On one motor mount of a cargo drone, an aerial stands at the end of a long boom. Design the piece that joins boom and mount.

Datum: the rotor's axis at the arm's mid-height. The mount's flat flank is 25 mm to the side and 46 mm high. It has two M4 threads, 118.5 mm inboard, at heights -7 and 17. The boom is a 14 mm tube. Its end sits 10 mm off the flank, 105.5 mm inboard and 12 mm up; it runs away from the flank, swept 10.5 degrees outboard and rising 5 degrees.

Two thin leads must reach a 7 mm port in the flank, 111 mm inboard and 14 mm up: one from inside the boom, one from a receiver on the mount's top, coming down 109 mm inboard and 4.5 mm off the flank.

A 20 N knock can land 524 mm out. Keep 65 mm from the rotor's axis. Rain; 60 a year.

Everything here is a hole, so the body can be a plain round-edged block of 6061, 32 x 46 mm in section and 27 mm long, drilled in a jig. Bar is not stocked in that section, so 50 x 40 mm bar is milled down to it and its edges are rounded to 3 mm. At 46 mm it matches the flank's height.

The boom's hole carries the compound angle, so that the outside stays square. It is 14.5 mm across, which leaves 0.25 mm all round for epoxy, and grips about 17 mm of tube.

The knock gives 20 x 0.524 = 10.5 N m. If the bracket tips over its nearer edge, 6 mm from the screws, each M4 pulls about 10.5 / 0.006 / 2 = 0.9 kN, which it can bear. The screws pass right through, with over 4 mm of metal between them and the boom.

For the leads, a 7 mm hole from the flank breaks into the bottom of the boom's hole, and a 6 mm hole from the top meets it. Metal covers both leads, and silicone keeps out the rain. Without it, water would creep in behind the bracket, and also from above: the receiver, a 68 mm disc centred 94 mm inboard, leaves 2 mm of the upper hole's mouth open, which leads on to the port. So a thin bead goes round the port before the bracket is screwed on, and the upper hole's mouth is filled round the lead as the receiver goes on. The silicone is a neutral-cure one, which gives off no acid to attack the contacts. Whoever takes the bracket off cuts both seals and lays them afresh.

The part in CadQuery (millimetres):

```python
"""Boom bracket. On the rear side of the front left mount, about the rotor axis."""

from math import radians, tan
import cadquery as cq

CLEAR = {3: 3.4, 4: 4.5, 5: 5.5, 6: 6.6, 12: 12.5}
DRILL_POINT = 118
ROOT_R, ROTOR_R = 248, 806
TUBE_L = 314
PIVOT_X = 52
PIVOT_Y = 9.5
FORK_END = PIVOT_X + PIVOT_Y
SLEEVE_R = ROOT_R + FORK_END
SLEEVE_FLOOR = 25
TUBE_R = SLEEVE_R + SLEEVE_FLOOR
TIP_FLOOR = 4
TIP_R = TUBE_R + TUBE_L + TIP_FLOOR
MOUNT_W = 50
MOUNT_H = 46
MOUNT_END = TIP_R - ROTOR_R
MOUNT_SOCKET_L = 31
BAY = (-114.5, -8)
WEB_X = (MOUNT_END + MOUNT_SOCKET_L + BAY[0]) / 2  # the wall between socket and bay
VENT_X = -111
VENT_Z = 14
VENT_D = 7
BRACKET_TAPS = [(WEB_X, z) for z in (-7, 17)]
BOOM_RISE = 5
BOOM_GRIP = 14
OUTER_BOOM_SWEEP = 10.5
OUTER_BOOM_X = -105.5
OUTER_BOOM_Z = 12
BRACKET_X, BRACKET_W, BRACKET_T, BRACKET_EDGE, BRACKET_FLOOR, PUCK_WAY, PUCK_WAY_XY = -108.5, 32, 27, 3, 10, 6, (-109, -29.5)
BRACKET_SEAT = 14.5  # the boom is set in epoxy


def drill_blind(place, d, depth, above=0):
    """A hole that ends in the drill's point."""
    point = d / 2 / tan(radians(DRILL_POINT / 2))
    return (
        cq.Workplane("XZ")
        .polyline([(0, above), (d / 2, above), (d / 2, -depth), (0, -depth - point)])
        .close()
        .revolve(360, (0, 0, 0), (0, 1, 0))
        .val()
        .moved(place)
    )


OUTER_BOOM = cq.Location(
    (OUTER_BOOM_X, -MOUNT_W / 2 - BRACKET_FLOOR, OUTER_BOOM_Z), (0, 0, 1), OUTER_BOOM_SWEEP
) * cq.Location((0, 0, 0), (1, 0, 0), 90 - BOOM_RISE)
BRACKET_WAY = cq.Location((VENT_X, -MOUNT_W / 2, VENT_Z), (1, 0, 0), -90)  # a bead of silicone seals the flank round it
PUCK_PORT = cq.Location((*PUCK_WAY_XY, MOUNT_H / 2))  # its mouth is filled with silicone round the lead

holes = (
    cq.Workplane("XZ", origin=(0, -MOUNT_W / 2, 0))
    .pushPoints(BRACKET_TAPS)
    .circle(CLEAR[4] / 2)
    .extrude(BRACKET_T)
)

result = (
    cq.Workplane("XZ", origin=(BRACKET_X, -MOUNT_W / 2, 0))
    .rect(BRACKET_W, MOUNT_H)
    .extrude(BRACKET_T)
    .edges("|Y")
    .fillet(BRACKET_EDGE)
    .cut(holes)
    .cut(drill_blind(OUTER_BOOM, BRACKET_SEAT, 0, above=2 * BOOM_GRIP))
    .cut(drill_blind(BRACKET_WAY, VENT_D, BRACKET_FLOOR + 1))
    .cut(drill_blind(PUCK_PORT, PUCK_WAY, MOUNT_H / 2 - VENT_Z))
)
```
